Eight springs of a data socket must be held in position while their tails are soldered into a circuit board, and afterwards in use. Design the piece that holds them. Depths run forward from the board's front face, heights from the tops of two guide ledges at their rear end.

- Springs: strip 0.6 wide x 0.4 mm thick, at 1.02 mm pitch, alternately at heights 2.2 and 0.8. Each has a tab 1.0 mm wide whose rear edge belongs at depth 2.5. They are inserted from the front.
- In use each spring pushes back with up to 2 N and is bent sideways by 1.8 N.
- Channel: 11.9 mm wide and 3.3 mm high at the rear, narrowing forward by 0.5° a side; ledges 8.8 mm apart. Room forward to depth 7.
- The unit slides in from behind and must not tilt.
- Wave soldering with the piece in place; V-0.
- 2,000,000 a year.

Solder heat rules out the cheaper styrene plastics, so this is moulded in PBT-GF30 V0, which also keeps the pitch stable.

The body is a bar 2.0 mm thick with eight passages in two rows. Each is 0.57 mm wide for a 0.6 mm strip, so the spring is gripped by 0.03 mm. A 45° lead-in at the front helps the strip enter, and the tab stops against the bar's front face.

A bar only 2 mm deep would tilt in the channel. Two runners, about 1.2 mm wide, therefore reach 4.0 mm further forward along the ledges, outside the springs. The width is 11.8 mm, which leaves 0.05 mm a side, and the outside tapers with the channel. The leading edges are chamfered 0.3 mm.

Two feet hold the bar 0.5 mm off the board, leaving room for solder that rises through the holes.

The part in CadQuery (millimetres):

```python
"""Contact carrier. A bar into which the springs are stitched. Two runners lead it along the housing's ledges, and two feet stand on the board.

Here z runs rearward from the bar's front face, which lies at the brief's depth 2.5. Heights (y) count from the middle of the housing, where the ledges' tops end at y = 2.88 at the rear.
"""

import cadquery as cq

DRAFT = 0.5
PLAY = 0.05
FIT = 0.2
EASE = 0.3
NIP = 0.03  # by which a piece is drawn into what it grips
BODY_H = 20.0
PORT_W = 11.9
PORT_H = 6.8
PORT_Y = -1.5
PITCH = 1.02
PIN_X = [(4.5 - pin) * PITCH for pin in range(1, 9)]
CEILING = 6.2
LEDGE_T = 1.1
BOARD_AT = 17.0
STRIP_T = 0.4
LEG_W = 0.6
LEG_Y = 5.1
CRANK = 1.4
CARRIER_AT, CARRIER_L, RUNNER_W, RUNNER_L, FOOT_H = 14.5, 2.0, 1.2, 4.0, 2.4
PORT_TOP = PORT_Y + PORT_H / 2
LEDGE = PORT_TOP + LEDGE_T
TAILS = [(x, LEG_Y - CRANK * (n % 2)) for n, x in enumerate(PIN_X)]
ON = (True, False)


def rearward(depth):
    return cq.Workplane("XY", origin=(0, 0, depth))


def forward(depth):
    return cq.Workplane(cq.Plane(origin=(0, 0, depth), xDir=(-1, 0, 0), normal=(0, 0, -1)))


def passages():
    """Two rows of passages, tight on the springs' width, each with a lead-in at the front."""
    room = rearward(0).pushPoints(TAILS).rect(LEG_W - NIP, STRIP_T).extrude(CARRIER_L)
    lead_in = (
        rearward(0)
        .pushPoints(TAILS)
        .rect(LEG_W - NIP + FIT, STRIP_T + FIT)
        .extrude(FIT / 2, taper=45)
    )
    return room.union(lead_in)


width = PORT_W - 2 * PLAY
carrier = (
    forward(CARRIER_L)
    .center(0, LEDGE)
    .rect(width, CEILING - PLAY - LEDGE, centered=ON)
    .extrude(CARRIER_L + RUNNER_L, taper=DRAFT)
    .faces("<Z")
    .edges()
    .chamfer(EASE)
)
carrier = carrier.cut(
    forward(0).rect(width - 2 * RUNNER_W, BODY_H).extrude(RUNNER_L, taper=-DRAFT)
)
feet = (
    rearward(CARRIER_L)
    .pushPoints([(side * (width - RUNNER_W) / 2, LEDGE) for side in (-1, 1)])
    .rect(RUNNER_W, FOOT_H, centered=ON)
    .extrude(BOARD_AT - CARRIER_AT - CARRIER_L)
)
carrier = carrier.union(feet).cut(passages())

result = carrier
```
